Requirements for the piece that joins a mower's blade disc to its motor shaft. Datum: the shaft's shoulder, distances measured downward.

- Shaft: 8 mm, ending at 12.5 mm, with a shoulder 10 mm across. A 2 × 2 × 8 mm key lies from 2 to 10 mm and stands 0.8 mm proud.
- The shaft's end is tapped M4 and takes a screw with a 12 mm washer.
- Plastic blade disc: 3 mm thick at the middle, upper face at 10 mm, flat to radius 24 mm, bore 14.1 mm. It has three 4.5 mm holes on a 24 mm circle for M4 × 12 screws from below.
- Fixed screw heads lie 0.9 mm above the shoulder, at radius 15 to 23 mm.
- Speed 3,100 rpm; torque 0.2 N m, and up to 0.9 N m in braking.
- Wet grass, fertiliser.
- The disc must run true.
- Yearly need: 10,000.

Running true means that bore, spigot and seat should be cut in one clamping, so this is a turned part. Aluminium 6061-T6 resists wet grass and takes threads well.

- A flange 36 mm across and 10 mm thick carries the disc. Its top stays level with the shaft's shoulder, which keeps the 0.9 mm to the screw heads.
- Below it a 14 mm spigot, 3 mm long, centres the disc.
- The hub is 13 mm long and the shaft ends at 12.5 mm, so the washer clamps the hub and not the shaft's end.
- Three M4 threads go right through the flange; a 12 mm screw has 9 mm in them.
- The keyway, 2.04 mm wide, is broached through, midway between two threads. In braking the key pushes with 0.9 / 0.004 = 225 N on about 6 × 0.8 mm: 47 MPa, far below the alloy's yield.

CAD program (build123d, mm):

```python
"""Disc hub. z runs upward, and the shaft's shoulder lies at z = 20."""

import math
from build123d import *

DRAFT = 1
FINE_DRAFT = 0.6
WALL = 3
EDGE_BREAK = 0.5
HUB_D, HUB_Z, HUB_SCREW_R, HUB_SPIGOT_D, CUTTER_SHAFT_D = 36, (10, 20), 12, 14, 8
DISC_HUB_Z = HUB_Z[0] - WALL
KEY = (2, 8, 1.2, 1.1)  # DIN 6885 A: width, length, depth in the shaft and in the hub
KEYWAY_W = 2.04
CUT = Mode.SUBTRACT


def slope(degrees):
    return math.tan(math.radians(degrees))


def polar(r, degrees, about=(0, 0)):
    return about[0] + r * math.cos(math.radians(degrees)), about[1] + r * math.sin(math.radians(degrees))


def span(us, vs):
    return [(us[0], vs[0]), (us[1], vs[0]), (us[1], vs[1]), (us[0], vs[1])]


def outline(points, r=0, grow=0):
    """A closed wire round the points, moved outward by grow, with corners of radius r (one, or one for each)."""
    corners = [Vector(p) for p in points]
    radii = r if isinstance(r, (list, tuple)) else [r] * len(corners)
    hand = math.copysign(1, sum(a.cross(b).Z for a, b in zip(corners, corners[1:] + corners[:1])))
    runs = []
    for k, (corner, radius) in enumerate(zip(corners, radii)):
        come, go = (corner - corners[k - 1]).normalized(), (corners[(k + 1) % len(corners)] - corner).normalized()
        corner += (come + go).cross(Vector(0, 0, hand)) * (grow / (1 + come.dot(go)))
        radius = radius and max(radius + grow * math.copysign(1, hand * come.cross(go).Z), 0.4)
        half = math.acos(max(-1, min(1, come.dot(go)))) / 2
        back, sag = radius * math.tan(half), radius / math.cos(half) - radius
        runs.append([corner - come * back, corner + (go - come).normalized() * sag, corner + go * back] if radius else [corner])
    edges = []
    for run, following in zip(runs, runs[1:] + runs[:1]):
        edges += [Edge.make_three_point_arc(*run)] if len(run) > 1 else []
        edges.append(Edge.make_line(run[-1], following[0]))
    return Wire(edges)


def tiers(points, levels, r=0, on=Plane.XY):
    """A solid through the same outline at several (height, grow)."""
    return Solid.make_loft([outline(points, r, grow).moved(on.offset(z).location) for z, grow in levels], ruled=True)


def block(points, start, end, r=0, grow=0, draft=DRAFT, on=Plane.XY):
    """An outline drawn from start to end, narrowing by the draft."""
    if not draft:
        return Solid.extrude(Face(outline(points, r, grow).moved(on.offset(start).location)), on.z_dir * (end - start))
    return tiers(points, [(start, grow), (end, grow - abs(end - start) * slope(draft))], r, on)


def pin(at, d, start, end, draft=FINE_DRAFT, on=Plane.XY):
    """A round post or core pin, d across at start and narrowing toward end."""
    base = Plane(on.from_local_coords((at[0], at[1], start)), x_dir=on.x_dir, z_dir=on.z_dir * math.copysign(1, end - start))
    length = abs(end - start)
    return Solid.make_cone(d / 2, d / 2 - length * slope(draft), length, base) if draft else Solid.make_cylinder(d / 2, length, base)


HUB_SCREWS = [polar(HUB_SCREW_R, 60 + 120 * k) for k in range(3)]

with BuildPart() as hub:
    with BuildSketch(Plane.XZ):
        bore, c = CUTTER_SHAFT_D / 2, EDGE_BREAK
        Polygon((bore, DISC_HUB_Z), (HUB_SPIGOT_D / 2 - c, DISC_HUB_Z), (HUB_SPIGOT_D / 2, DISC_HUB_Z + c), (HUB_SPIGOT_D / 2, HUB_Z[0]), (HUB_D / 2 - c, HUB_Z[0]), (HUB_D / 2, HUB_Z[0] + c),
                (HUB_D / 2, HUB_Z[1]), (bore, HUB_Z[1]), align=None)
    revolve(axis=Axis.Z)
    add(block(span((0, bore + KEY[3]), (-KEYWAY_W / 2, KEYWAY_W / 2)), DISC_HUB_Z, HUB_Z[1], draft=0), mode=CUT)
    add([pin(p, 4, *HUB_Z, 0) for p in HUB_SCREWS], mode=CUT)

result = hub.part
```
